Between the strong spring of a mouse trap and its light trigger we need a lever that holds the spring down until the trigger lets go.

Datum: the middle of a staple's crown, y to the rear, z up. The crown is 1.2 mm wire, 3.3 mm wide inside, 5 mm above the wood, and is the lever's hinge. The lever can be threaded on it before the staple is driven. At y = 6 the spring's bridge, 1.4 mm wire, pushes up with 10.7 N; its top is about 1.5 mm above the datum. At y = 35.6 the trigger's catch, a 1.2 mm cross wire with its underside at z = 4.6, holds the lever down. The catch rocks to the rear about an axis 9.6 mm below it, and should let go after 1 to 2 mm without pressing the lever down. The lever must then fly up and forward freely. Two in each trap make 120,000 a year.

The hinge and catch positions give a lever of about 6:1, so the catch sees 10.7 x 6 / 35.6 = 1.8 N. The bar bends most at the bridge: 1.8 x 29.6 = 53 N·mm, which is 200 MPa in 1.4 mm wire. Low-carbon steel (S355) carries that, coppered and bent on a wire former.

One end is curled through 290 degrees into an eye 1.8 mm inside, loose on the 1.2 mm crown. The gap left in the curl is narrower than the crown, so the bar can't slip off once its staple is driven.

The shank passes over the crown and reaches about 37 mm back, which puts 1.2 mm of it beyond the middle of the catch. When set, it rises slightly to the rear. A straight tip would therefore have to be pressed down as the catch slides off, so the last 4 mm bend down by 12 degrees.

CAD program (CadQuery, mm):

```python
"""Holding bar."""

import math

import cadquery as cq

BAR_WIRE, BAR_LENGTH, BAR_EYE_R, BAR_EYE_ANGLE = 1.4, 37, 1.6, 290
TIP_LENGTH, TIP_ANGLE, TIP_BEND = 4, 12, 3  # the tip falls away, so that the catch leaves it without pressing it down
BAR_STAPLE = dict(wire=1.2, crown=5.7, leg=13)

lift = (BAR_WIRE + BAR_STAPLE["wire"]) / 2
knee = BAR_LENGTH - TIP_LENGTH
fall = math.radians(TIP_ANGLE)
setback = TIP_BEND * math.tan(fall / 2)


def on_tip(distance):
    """Point on the falling tip, at a distance from the knee."""
    return knee + distance * math.cos(fall), lift - distance * math.sin(fall)


def on_eye(angle):
    """Point on the eye, at an angle from where it leaves the bar."""
    a = math.radians(90 + angle)
    return BAR_EYE_R * math.cos(a), lift - BAR_EYE_R + BAR_EYE_R * math.sin(a)


tip = on_tip(TIP_LENGTH)

path = (
    cq.Workplane("YZ")
    .moveTo(*tip)
    .lineTo(*on_tip(setback))
    .tangentArcPoint((knee - setback, lift), relative=False)
    .lineTo(0, lift)
    .threePointArc(on_eye(BAR_EYE_ANGLE / 2), on_eye(BAR_EYE_ANGLE))
    .wire()
)

tip_plane = cq.Plane(
    origin=(0, *tip),
    xDir=(1, 0, 0),
    normal=(0, -math.cos(fall), math.sin(fall)),
)

result = cq.Workplane(tip_plane).circle(BAR_WIRE / 2).sweep(path, isFrenet=True)
```
